A pipette's thin piston hangs from a motor-driven slide. This part joins the two, and must let the user unscrew the piston by hand for cleaning. Datum: the slide's lower face.
- Slide: end face 6.2 mm across, tapped M4 x 0.7, 6 mm deep.
- Piston: steel rod, 1.0 mm across and 88 mm long, with two grooves 0.1 mm deep, 2 to 3 and 5 to 6 mm from its upper end. Its lower end must stand 105 mm below the datum, on the axis. It stays in this part for good.
- Passage: the frame's nose ends 16.8 mm below the datum when the slide is at home, with a 5.3 mm bore at its mouth. The slide moves 13.5 mm up and 7 mm down from there.
- Load: allow 5 N of seal friction, either way.
- Steam at 121 °C for 20 minutes, repeatedly.
- 5,000 a year.

Steam and a lasting grip on a 1 mm rod decide the material: PEEK stays firm at 121 °C, yet gives enough to settle into the rod's grooves. The part is turned from 5 mm ground rod, which clears the nose's mouth by 0.15 mm a side.

The body is 25 mm long. At home 25 - 16.8 = 8.2 mm of it stands out of the nose, for the fingers to turn.

The rod is pressed into a 0.95 mm bore, 0.05 mm under its own size. The bore is 8 mm deep, so it covers both grooves, and its floor lies 17 mm below the datum, which puts the rod's end at 17 + 88 = 105 mm.

The M4 thread ends in a relief 3 mm across and 1.5 mm long, so the shoulder seats flat on the slide. That neck is the weakest section of the body: 5 N on 7.1 mm² is 0.7 MPa.

The part in CadQuery (millimetres):

```python
"""Piston hub. z = 0 is the slide's lower face, and z runs down toward the piston's lower end."""

import cadquery as cq

HUB_D, HUB_L, HUB_THREAD, HUB_GRIP, HUB_BORE = 5, 25, 5.5, 8, 0.95


def turned(profile):
    """Revolves (radius, station) points about z."""
    return cq.Workplane("XZ").polyline(profile).close().revolve(360, (0, 0, 0), (0, 1, 0))


hub = turned([(0, -HUB_THREAD), (1.5, -HUB_THREAD), (2, 0.5 - HUB_THREAD), (2, -1.5), (1.5, -1.5), (1.5, 0), (HUB_D / 2, 0), (HUB_D / 2, HUB_L - 0.4), (HUB_D / 2 - 0.4, HUB_L), (0, HUB_L)])
bore = turned([(0, HUB_L - HUB_GRIP - 0.3), (HUB_BORE / 2, HUB_L - HUB_GRIP), (HUB_BORE / 2, HUB_L), (0, HUB_L)])

result = hub.cut(bore)
```
